This lower half of a small show drone's body carries its motors, battery and lower light. From the body's centre (y toward the tail) and the ground, in mm, it meets the upper half at height 94, with 2 mm screws from below at (±65.9, ±64.3) and (±42.7, ±38.1); seats motors at (±78.5, ±78.5, 88), each by four M2 screws on a 12 circle through a bracket below; and takes guard braces at (±46.5, 0, 88.2), a battery bay at (±26.5, ±13, 43.3), a light under its floor at (±18, ±21, 27.5), and from the tail a pack 42 wide, 39.5 to 82.5 high, with a 4.5 x 2 rebate along its upper +x edge. Over the pack, a latch 17 wide passes out through the tail at x = 0. From the upper half a harness loop hangs on a tongue 8.8 wide inside each side wall, at (40, -1.5) and (-40, 5), down to height 66. The light's lead needs a 5 x 10 slot in the floor at (-24.7, 0). Each motor lifts 3.5 N, needs cooling air from below and sends three wires inward; a 10 g landing puts 22 N under the pack; a knock puts 30 N on the guard; nights are damp, and 20,000 are needed a year.

The shell has to be frame, cable duct and battery guide at once, so I mould it in PC-ABS with 1.3 mm walls. A slide forms the battery's opening.

Each arm is a trough that the upper half closes into a tube. A spine joins its two screw wells. Cross ribs stand on one side of the spine only, which leaves the other side free for the motor's wires.

The motor floors are 2 mm thick. Four sloping pads centre each motor's base with 0.07 mm of play on each side, and three slots round it pass cooling air and let rain out. Two 2 mm holes drain the belly.

The pack slides on two ribs level with the sill of its opening, so nothing catches. One upper corner of that opening is filled to match the rebate and refuses a pack that is turned round. Lugs on both sides take the braces' screws, so a knock on the guard reaches the body at the stiff rim.

CAD program (CadQuery, mm):

```python
"""Lower shell. All but its rim and the two lugs lies under the upper shell"""

import math
import cadquery as cq
from cadquery import Vector

MOTOR = 78.5
CORNERS = [(-1, -1), (1, -1), (1, 1), (-1, 1)]  # rotors 1 to 4
WALL, RIB, DRAFT = 1.3, 0.9, 1
FLOOR, SPLIT, SKIRT = 37, 94, 3  # heights of the belly's floor and the shell joint
LIP, LIP_HIGH, LIP_PLAY = 0.6, 1, 0.1  # stepped shell joint
WAIST = (47, 10, 42, 13, 45, 7, 4, 5.5)
CHIN, CHIN_Z = (45.3, 10.5, 41, 13, 41.5, 8, 4.4, 5.3), 72
BELLY = (36.5, 12, 38, 13, 35, 10, 5.5, 5)
FACET_TOP = (36, 56)  # degrees round the deck at which the side and end facets stop
ARM_ANGLE, ARM_FULL = 48.5, 2.2
ARM_ROWS = [(2, 11.3, 6.7, 7), (6, 11.3, 6.7, 7), (11, 9.9, 6.7, 7), (16, 8.1, 6.7, 7), (22, 7.5, 6.7, 7.2), (30, 7.8, 7, 7.6), (40, 8.5, 7.6, 8.7), (58, 10.1, 9.2, 11.5)]
ARM_BLEND, ARM_SINK = 6, 0.7  # how far the arm's root spreads over the body, and how deep it runs in
POD_R = 13.5  # its bore stands 0.9 off the motor's can
POD_DEEP, POD_FLOOR, POD_RELIEF = 8, 2, 6
VENT_R, VENT_WIDE, VENT_SPAN, DRAIN_X, DRAIN_D = 9.7, 2.2, 50, 32.3, 2  # slots under the motors and drains of the belly
NEST, NEST_HIGH, NEST_PLAY, PEG_D = 5.8, 1.2, 0.05, 2  # pads that locate a motor's base, and the peg that clocks its bracket
SEAT = SPLIT - POD_DEEP + POD_FLOOR
SHELL_SCREWS, SHELL_MEET = (19, 54), SPLIT - 2  # distances from the motor, and where the bosses meet
ARM_RIBS, SPINE_CLEAR = (31, 44), 0.8
BOSS_D, PILOT_D, CLEAR_D, WELL_D, WELL_END = 4.4, 1.6, 2.2, 4.2, 1.5  # for 2 mm thread-forming screws
PILOT_DEEP = 5.2
COVER_HALF = (30.5, 34)
COVER_FULL = 3.2
RING_INSET = 1.5
RING_HIGH = 2.5
LIGHT_SCREWS = (18, 21)
SPREADER = 0.5
SPREADER_HIGH = 10
HEAT_PAD_GAP = 0.4
BOARD = 1.2
LIGHT_STACK, LIGHT_RISE = SPREADER + HEAT_PAD_GAP + BOARD, SPREADER_HIGH - SPREADER
LIGHT_LOW = FLOOR - LIGHT_RISE
LIGHT_BOSS = 5
SPIGOT_D = 3.8
SPIGOT_HIGH = SPREADER + HEAT_PAD_GAP
SPRUE_X = -8
DIFFUSER_WELL = LIGHT_LOW - LIGHT_STACK - 2
LEAD_X = 24.7
LEAD_SLOT = (5, 10)
BRACE_WIDE = 8.2
BRACE_LUG = 48.6
BRACE_SCREW = 46.5
BRACE_Z = SPLIT - 5.8
BRACE_PILOT = 4.7
MOTOR_PCD = 12
BASE_D = 8.6
BASE_LOBE = 4.4
PACK_HALF = 21
PACK_LOW = FLOOR + 2.5
PACK_TOP = 82.5
PACK_TRAVEL = 85
PACK_KEY, PACK_PLAY = (4.5, 2), 0.3  # a rebate along one upper edge, which a corner of the shell's mouth fills
BAY_LONG = 27
BAY_SCREWS = (26.5, 13)
BAY_FOOT = FLOOR + WALL + 5
PACK_RAILS = PACK_LOW - 0.05
LATCH_WIDE = 17
LATCH_PLAY = 0.3
LOOP_YS = {1: -1.5, -1: 5}
LOOP_BORE = (6.2, 0.9)
LOOP_WALL = 0.2
CHUTE_X = 39.8
CHUTE_PLAY = 0.4


def tan(degrees):
    return math.tan(math.radians(degrees))


def polar(r, degrees):
    return r * math.cos(math.radians(degrees)), r * math.sin(math.radians(degrees))


def level(z):
    return cq.Workplane("XY", origin=(0, 0, z))


def group(shapes):
    """Shapes on one stack, to be fused or cut together."""
    return cq.Workplane("XY").newObject(list(shapes))


def square(x, y):
    return [(a * x, b * y) for a, b in CORNERS]


def on_arm(corner, back, across=0):
    """The place that lies back from a motor along its arm, and across it toward the nose or tail."""
    c, s = polar(1, ARM_ANGLE)
    return corner[0] * (MOTOR - back * c - across * s), corner[1] * (MOTOR - back * s + across * c)


def four(front, rear=None):
    """The shapes of the two left arms, and their mirror images on the right ones."""
    left = [front, front.mirror("XZ") if rear is None else rear]
    return left + [s.mirror("YZ") for s in left]


def posts(places, d, tip, root, draft=DRAFT):
    """Drafted round bosses, or the holes of core pins: d across at the height tip, and wider toward root."""
    high = abs(root - tip)
    return [cq.Solid.makeCone(d / 2, d / 2 + high * tan(draft), high, Vector(x, y, tip), Vector(0, 0, root - tip)) for x, y in places]


def rib(a, b, tip, root, thick=RIB):
    """A drafted rib from a to b, so thick at the height tip."""
    along, grow = Vector(*b) - Vector(*a), 2 * abs(root - tip) * tan(DRAFT / 2 + 0.1)
    middle = (Vector(*a) + Vector(*b)) * 0.5
    return (
        cq.Workplane(cq.Plane((middle.x, middle.y, tip), along.toTuple(), (0, 0, 1)))
        .rect(along.Length, thick)
        .workplane(offset=root - tip)
        .rect(along.Length + grow, thick + grow)
        .loft(ruled=True)
        .val()
    )


def drafted(profile, way, draft):
    """A prism from a flat wire, which narrows along its way, or widens if the draft is negative."""
    end = profile.offset2D(-way.Length * tan(draft), "intersection")[0]
    return cq.Solid.makeLoft([profile, end.moved(cq.Location(way))])


def even(rows, count):
    """Rows at even steps, on curves that pass through the given ones and never overshoot them."""
    steps = [math.hypot(b[0] - a[0], max(abs(v - u) for u, v in zip(a[1:], b[1:]))) for a, b in zip(rows, rows[1:])]
    rates = [[(v - u) / h for u, v in zip(a, b)] for a, b, h in zip(rows, rows[1:], steps)]
    slopes = [rates[0], *([2 * p * q / (p + q) if p * q > 0 else 0 for p, q in zip(a, b)] for a, b in zip(rates, rates[1:])), rates[-1]]
    out = []
    for i in range(count):
        s, k = i * sum(steps) / (count - 1), 0
        while k < len(steps) - 1 and s > steps[k]:
            s, k = s - steps[k], k + 1
        t, h = s / steps[k], steps[k]
        out.append([(1 + 2 * t) * (1 - t) ** 2 * a + t * (1 - t) ** 2 * h * p + t * t * (3 - 2 * t) * b + t * t * (t - 1) * h * q
                    for a, b, p, q in zip(rows[k], rows[k + 1], slopes[k], slopes[k + 1])])
    return out


def squircle(half, z, inset=0):
    """The covers' rounded square, in eight edges: a side, a corner, an end, a corner and so on."""
    a, b = half[0] - inset, half[1] - inset

    def at(degrees):
        c, s = polar(1, degrees)
        r = (abs(c / a) ** COVER_FULL + abs(s / b) ** COVER_FULL) ** (-1 / COVER_FULL)
        return Vector(r * c, r * s, z)

    p, q = FACET_TOP
    marks = [-p, p, q, 180 - q, 180 - p, 180 + p, 180 + q, 360 - q, 360 - p]
    return cq.Wire.assembleEdges([
        cq.Edge.makeSpline([at(u + (v - u) * k / 8) for k in range(9)], [at(t + 0.01) - at(t - 0.01) for t in (u, v)])
        for u, v in zip(marks, marks[1:])
    ])


def frustum(*wires):
    return cq.Solid.makeLoft(list(wires), True)


def outline(sizes, z, inset=0):
    """The body's plan, in eight edges that match the squircle's: four flats and four bulged corners."""
    nose, nose_flat, tail, tail_flat, side, side_flat, front_bulge, rear_bulge = sizes
    x, y = side - inset, side_flat - inset / 4
    rear, front = (tail_flat - inset / 4, tail - inset), (nose_flat - inset / 4, inset - nose)
    points = [Vector(*p, z) for p in ((x, -y), (x, y), rear, (-rear[0], rear[1]), (-x, y), (-x, -y), (-front[0], front[1]), front, (x, -y))]
    bulges = (0, rear_bulge, 0, rear_bulge, 0, front_bulge, 0, front_bulge)
    return cq.Wire.assembleEdges([
        cq.Edge.makeThreePointArc(p, (p + q) * 0.5 + (q - p).normalized().cross(Vector(0, 0, bulge - inset / 10)), q) if bulge else cq.Edge.makeLine(p, q)
        for p, q, bulge in zip(points, points[1:], bulges)
    ])


def arch(end, back, half, high):
    """Thirteen points over the lower half of the front (-1) or rear (1) left arm."""
    points = []
    for k in range(13):
        c, s = polar(1, 15 * k)
        r = (abs(c) ** ARM_FULL + abs(s) ** ARM_FULL) ** (-1 / ARM_FULL)
        points.append(Vector(*on_arm((1, end), back, r * c * (half - r * s * high * tan(2 * DRAFT))), SPLIT - r * s * high))
    return points


def arm_arches(end, inset):
    """The arm's sections from the pod inward. The last six bend out along the body: the blend at its root."""
    rows = even(ARM_ROWS, 20)
    near = [(rows[max(k - 1, 0)], rows[min(k + 1, len(rows) - 1)]) for k in range(len(rows))]
    arches = [arch(end, r[0] + inset / 4, *(r[i] - inset * math.hypot(1, (b[i] - a[i]) / (b[0] - a[0])) for i in (1, 3))) for r, (a, b) in zip(rows, near)]
    body = hull(inset)

    def meet(start, along):
        """The body's nearest point on a line, and its normal there."""
        start, reach = start - Vector(0, 0, 0.01), along.normalized() * 200
        inner = cq.Edge.makeLine(start - reach, start + reach).intersect(body)
        hit = min((v.Center() for v in inner.Vertices()), key=lambda p: (p - start).Length)
        return hit, body.facesIntersectedByLine(start, along)[0].normalAt(hit)

    curves, middle = [], (arches[-1][0] + arches[-1][-1]) * 0.5
    for k, (before, start) in enumerate(zip(*arches[-2:])):
        knee, normal = meet(start, start - before)
        if k in (0, 12):
            normal = Vector(normal.x, normal.y, 0).normalized()
        spread = (start - middle - normal * (start - middle).dot(normal)).normalized() * (ARM_BLEND + inset / 2)
        curves.append((start, knee, meet(knee + spread, normal)[0] - normal * ARM_SINK))
    for t in (0.18, 0.37, 0.55, 0.72, 0.87, 1):
        points = [a * (1 - t) ** 2 + b * (2 * t * (1 - t)) + c * (t * t) for a, b, c in curves]
        arches.append([Vector(p.x, p.y, p.z if 0 < k < 12 else SPLIT) for k, p in enumerate(points)])
    return arches


def arm(end, inset=0):
    """Half of a left arm as a solid. With an inset: its room, which reaches past the joint."""
    past, sections = 1.5 * bool(inset), []
    for points in (*arm_arches(end, inset), arch(end, 90, 9, 8)):
        inward = (points[-1] - points[0]).normalized()
        ways = [(inward * tan(2 * DRAFT) + Vector(0, 0, -sign)) * abs(points[k].z - SPLIT) for sign, k in ((1, 1), (-1, 11))]
        rise, flare = Vector(0, 0, past), inward * (past * tan(DRAFT))
        foot = [points[-1], points[-1] + rise + flare, points[0] + rise - flare, points[0]] if past else [points[-1], points[0]]
        sections.append(cq.Wire.assembleEdges([
            cq.Edge.makeSpline(points, ways, parameters=list(range(13)), scale=False),
            *(cq.Edge.makeLine(p, q) for p, q in zip(foot, foot[1:])),
        ]))
    # The lofts' side faces come first, one for each edge of a section; only the arm's two ends are closed
    sides = len(sections[0].Edges())
    return cq.Solid.makeSolid(cq.Shell.makeShell([
        cq.Face.makeFromWires(sections[0]),
        *cq.Solid.makeLoft(sections[:-1]).Faces()[:sides],
        *cq.Solid.makeLoft(sections[-2:], True).Faces()[:sides],
        cq.Face.makeFromWires(sections[-1]),
    ]))


def arms(inset=0):
    return four(arm(-1, inset), arm(1, inset))


def hull(inset=0):
    """The faceted centre below the joint. With an inset: its room, which reaches past the joint."""
    past, lean = 2 * bool(inset), tan(2 * DRAFT)
    rim = outline(WAIST, SPLIT + past, inset - past * lean)
    knee = outline(WAIST, SPLIT - (SKIRT - inset * 0.4), inset + SKIRT * lean)
    return frustum(rim, knee, outline(CHIN, CHIN_Z, inset), outline(BELLY, FLOOR + inset, inset * 0.8))


def pod():
    """The round end of the front left arm."""
    end = posts([(MOTOR, -MOTOR)], 2 * (POD_R - POD_DEEP * tan(DRAFT)), SPLIT - POD_DEEP, SPLIT)[0]
    return cq.Workplane(obj=end).faces("<Z").edges().fillet(2).val()


def pod_rooms():
    """The bores that the motors stand in."""
    return posts(square(MOTOR, MOTOR), 2 * (POD_R - WALL - (SPLIT - SEAT) * tan(DRAFT)), SEAT, SPLIT + 2.5)


def joint_plan(inset, z):
    """The outline of the shell joint, moved in: the faces of the body, the arms and the pods."""
    strips = []
    for end in (-1, 1):
        arches = arm_arches(end, inset)
        edges = [[Vector(points[k].x, points[k].y, z) for points in arches] for k in (0, -1)]
        strips.append(cq.Wire.assembleEdges([
            cq.Edge.makeSpline(edges[0]),
            cq.Edge.makeLine(edges[0][-1], edges[1][-1]),
            cq.Edge.makeSpline(edges[1]),
            cq.Edge.makeLine(edges[0][0], edges[1][0]),
        ]))
    rounds = [cq.Wire.makeCircle(POD_R - inset, Vector(x, y, z), Vector(0, 0, 1)) for x, y in square(MOTOR, MOTOR)]
    return [cq.Face.makeFromWires(w) for w in (outline(WAIST, z, inset), *four(*strips), *rounds)]


SHELL_BOSSES = [on_arm(c, back) for c in CORNERS for back in SHELL_SCREWS]


def locating_ring():
    """The low wall that carries the gasket inside a heat spreader's skirt"""
    top = FLOOR - RING_HIGH
    return frustum(squircle(COVER_HALF, FLOOR + 0.3, RING_INSET - 0.03), squircle(COVER_HALF, top, RING_INSET + 0.05)).cut(
        frustum(squircle(COVER_HALF, FLOOR + 0.5, RING_INSET + 1.1), squircle(COVER_HALF, top - 0.2, RING_INSET + 1)))


def light_seats():
    """Shoulders for the heat spreader, with spigots through it and its soft pad: the screws clamp the board on these. The fifth takes the sprue."""
    return posts(square(*LIGHT_SCREWS), LIGHT_BOSS, LIGHT_LOW, FLOOR + 0.3) + posts(square(*LIGHT_SCREWS) + [(-SPRUE_X, 0)], SPIGOT_D, LIGHT_LOW - SPIGOT_HIGH, FLOOR + 0.3)


TONGUE_HALF = LOOP_BORE[0] / 2 + LOOP_WALL + 0.2 + RIB


def loop_chutes():
    """Two cheeks on each side wall, which lead a harness's loop and its tongue down past the power board"""
    half = TONGUE_HALF + CHUTE_PLAY + RIB / 2
    room = hull(WALL / 2)
    return [rib((side * CHUTE_X, y + v), (side * WAIST[4], y + v), SPLIT - 1, CHIN_Z - 8).intersect(room) for side, y in LOOP_YS.items() for v in (-half, half)]


MOTOR_HOLES = [polar(MOTOR_PCD / 2, 90 * k) for k in range(4)]


def motor_vents(outward):
    """Three slots round a motor's base, for its cooling air and for rain; none lies toward the struts"""
    near, far = VENT_R - VENT_WIDE / 2, VENT_R + VENT_WIDE / 2
    vents = level(SEAT + 0.2)
    for turn in (90, 180, 270):
        middle = outward + turn
        a, b = middle - VENT_SPAN / 2, middle + VENT_SPAN / 2
        vents = (
            vents.moveTo(*polar(far, a))
            .threePointArc(polar(far, middle), polar(far, b))
            .tangentArcPoint(polar(near, b), relative=False)
            .threePointArc(polar(near, middle), polar(near, a))
            .tangentArcPoint(polar(far, a), relative=False)
            .close()
        )
    return vents.extrude(-POD_FLOOR - 1)


def motor_nest():
    """Four sloping pads between the lobes of a motor's base, which centre and clock it"""
    near = BASE_LOBE / 2 + NEST_PLAY
    pads = (
        cq.Sketch()
        .rarray(NEST + near, NEST + near, 2, 2)
        .rect(NEST - near, NEST - near)
        .reset()
        .circle(BASE_D / 2 + 2 * NEST_PLAY, mode="s")
    )
    return level(SEAT - 0.1).placeSketch(pads).extrude(NEST_HIGH + 0.1, taper=10)


def battery_mouth():
    """The opening in the tail that the pack goes through. Its sill is level with the floor's rails, and its filled corner refuses a pack that is the wrong way round"""
    side, top = PACK_HALF + PACK_PLAY, PACK_TOP + PACK_PLAY
    key = side - PACK_KEY[0], top - PACK_KEY[1]
    corners = [(-side, PACK_RAILS), (side, PACK_RAILS), (side, key[1]), key, (key[0], top), (-side, top)]
    opening = cq.Wire.makePolygon([Vector(x, BAY_LONG + 1, z) for x, z in corners], close=True)
    opening = opening.fillet2D(0.6, opening.Vertices())
    return drafted(opening, Vector(0, PACK_TRAVEL, 0), -DRAFT / 2)


def latch_slot():
    return rib((0, WAIST[2] - 3), (0, WAIST[2] + 1), PACK_TOP - 1, SPLIT + 2, LATCH_WIDE + 2 * LATCH_PLAY)


def brace_lugs():
    profile = (
        level(SPLIT)
        .moveTo(WAIST[4] - 0.8, 6.6)
        .threePointArc((WAIST[4] + 1.4, 4.8), (BRACE_LUG, BRACE_WIDE / 2))
        .lineTo(BRACE_LUG, -BRACE_WIDE / 2)
        .threePointArc((WAIST[4] + 1.4, -4.8), (WAIST[4] - 0.8, -6.6))
        .close()
        .val()
    )
    lug = drafted(profile, Vector(0, 0, BRACE_Z - SPLIT), DRAFT)
    return [lug, lug.mirror("YZ")]


inside = FLOOR + WALL
shell = cq.Workplane(obj=hull()).union(group(arms())).union(group(four(pod())))
shell = shell.union(group(brace_lugs()))
lip = [cq.Solid.extrudeLinear(face, Vector(0, 0, LIP_HIGH)) for face in joint_plan(LIP + LIP_PLAY, SPLIT)]
shell = shell.union(group(lip).combine())
shell = shell.cut(group([hull(WALL), *arms(WALL), *pod_rooms()]))

# Spine, cross ribs and screw wells of each arm; the wires run on the side that has no cross ribs
wells = [on_arm((1, 1), back) for back in SHELL_SCREWS]
ribs = [rib(wells[0], wells[1], SPLIT - SPINE_CLEAR, SPLIT - 14), *(rib(on_arm((1, 1), back), on_arm((1, 1), back, -10), SPLIT - 1.2, SPLIT - 14) for back in ARM_RIBS)]
frame = ribs[0].fuse(*ribs[1:], *posts(wells, WELL_D + 2.2, SHELL_MEET, SPLIT - 14)).cut(*posts(wells, BOSS_D + 0.5, SHELL_MEET, SPLIT + 1))
shell = shell.union(group(four(frame.intersect(arm(1, WALL / 2)))))
shell = shell.cut(group(posts(SHELL_BOSSES, WELL_D, SHELL_MEET - WELL_END, SPLIT - 14)))
shell = shell.cut(level(SHELL_MEET + 0.2).pushPoints(SHELL_BOSSES).circle(CLEAR_D / 2).extrude(-2))

# Motor seats: four M2 on a 12 mm circle, round a relief for the shaft's clip; the base's nest; the hole for the bracket's peg
for x, y in square(MOTOR, MOTOR):
    outward = math.degrees(math.atan2(y, x))
    holes = (
        level(SEAT + 0.2)
        .circle(POD_RELIEF / 2)
        .pushPoints(MOTOR_HOLES)
        .circle(CLEAR_D / 2)
        .pushPoints([polar(VENT_R, outward)])
        .circle(PEG_D / 2 + 0.1)
        .extrude(-POD_FLOOR - 1)
    )
    shell = (
        shell.cut(holes.translate((x, y, 0)))
        .cut(motor_vents(outward).translate((x, y, 0)))
        .union(motor_nest().translate((x, y, 0)))
    )
shell = shell.cut(group(posts([(-BRACE_SCREW, 0), (BRACE_SCREW, 0)], PILOT_D, BRACE_Z + BRACE_PILOT, BRACE_Z, 0.5)))
shell = shell.union(group(loop_chutes()))

# Floor: rails and bosses of the bay above it, seats of the lower light below it, and two drains outside the light's gasket
shell = shell.union(group([rib((x, -32), (x, BELLY[2] - WALL / 2), PACK_RAILS, inside - 0.3, 1.2) for x in (-12, 12)]))
shell = shell.union(group(posts(square(*BAY_SCREWS), BOSS_D, BAY_FOOT, inside - 0.3)))
shell = shell.cut(group(posts(square(*BAY_SCREWS), PILOT_D, BAY_FOOT - PILOT_DEEP, BAY_FOOT, 0.5)))
shell = shell.union(group([locating_ring(), *light_seats()]))
shell = shell.cut(group(posts(square(*LIGHT_SCREWS), PILOT_D, DIFFUSER_WELL + 11, LIGHT_LOW - SPIGOT_HIGH, 0.5)))
lead = level(FLOOR - 0.2).rect(*LEAD_SLOT).extrude(WALL + 0.4).edges("|Z").fillet(1).translate((-LEAD_X, 0, 0))
drains = level(FLOOR - 0.2).pushPoints([(-DRAIN_X, 0), (DRAIN_X, 0)]).circle(DRAIN_D / 2).extrude(WALL + 0.4)
shell = shell.cut(lead).cut(drains)
shell = shell.cut(group([battery_mouth(), latch_slot()]))

result = shell
```
